Room light that creeps under the flat lid of a grating housing would swamp the faint signal inside, and this part has to stop it behind the joint; 1,200 are needed a year. In millimetres from the grating's middle, the lid's underside is at z = 20, and the opening below it has corners at (x, y) = (-74.5, -24), (21, -24), (21, 43), (-62.4, 43) and (-74.5, 15.8), rounded to 7 mm, with walls that close in by 2° going down, except for an upright flat at x = -75 from y = -16 to 16, milled with ends of 5 mm radius. The grating swings underneath with its top at z = 12.5 and must never be touched, and the lid has to come off and go back by hand.

A flat lid on a milled rim still leaves a straight gap for light. A soft plug inside the opening makes that light turn a corner and then meet a black wall.

I cut it from black foam on a steel-rule die and glue it to the lid, so the two come off together. Its outline follows the drafted walls but is 0.6 mm larger all round, which still leaves 0.1 mm of squeeze at the flat. The foam is therefore pressed against the walls, and the closing draft presses its lower edge slightly more. Foam gives that much under the hand. Where one rounded end of the flat cuts into the slanting wall, the larger outline alone would leave a gap of up to 0.4 mm, about 4 mm wide. It would run through the whole thickness and let light past. The outline therefore has a round of 5.6 mm radius about (x, y) = (-70, 16), which fills that milled end with 0.6 mm to spare.

It is 3 mm thick and ends at z = 17, which leaves 4.5 mm above the grating. The corners are rounded to 7.6 mm, so the oversize stays even round them.

The model, in OpenSCAD:

```openscad
// Lid foam. Its top, at z = 0 here, is glued to the lid's underside, 20 above the grating's middle.

$fn = 96;

ARM = 80;     // slit to grating
SPREAD = 24;  // angle between the two arms
LID_FOAM = [3, 0.6];
FLAT_END = [10 - ARM, 16, 5];  // x, y and radius of the milled end that cuts into the slanting wall

thick = LID_FOAM[0];
over = LID_FOAM[1];

// The housing in plan, its two slit walls at front from the grating.
module mono_outline(front, inset, r) {
    side = 48 - inset;
    offset(r = r)
        offset(delta = -r)
            polygon([
                [-front, inset - 29],
                [26 - inset, inset - 29],
                [26 - inset, side],
                [(side * sin(SPREAD) - front) / cos(SPREAD), side],
                [-front, front * tan(SPREAD / 2)]
            ]);
}

translate([0, 0, -thick])
    linear_extrude(height = thick) {
        mono_outline(ARM - 5.5 + over, 5 - over, 7 + over);
        // Fills the milled end, where light would get past the outline.
        translate([FLAT_END[0], FLAT_END[1]])
            circle(r = FLAT_END[2] + over);
    }
```
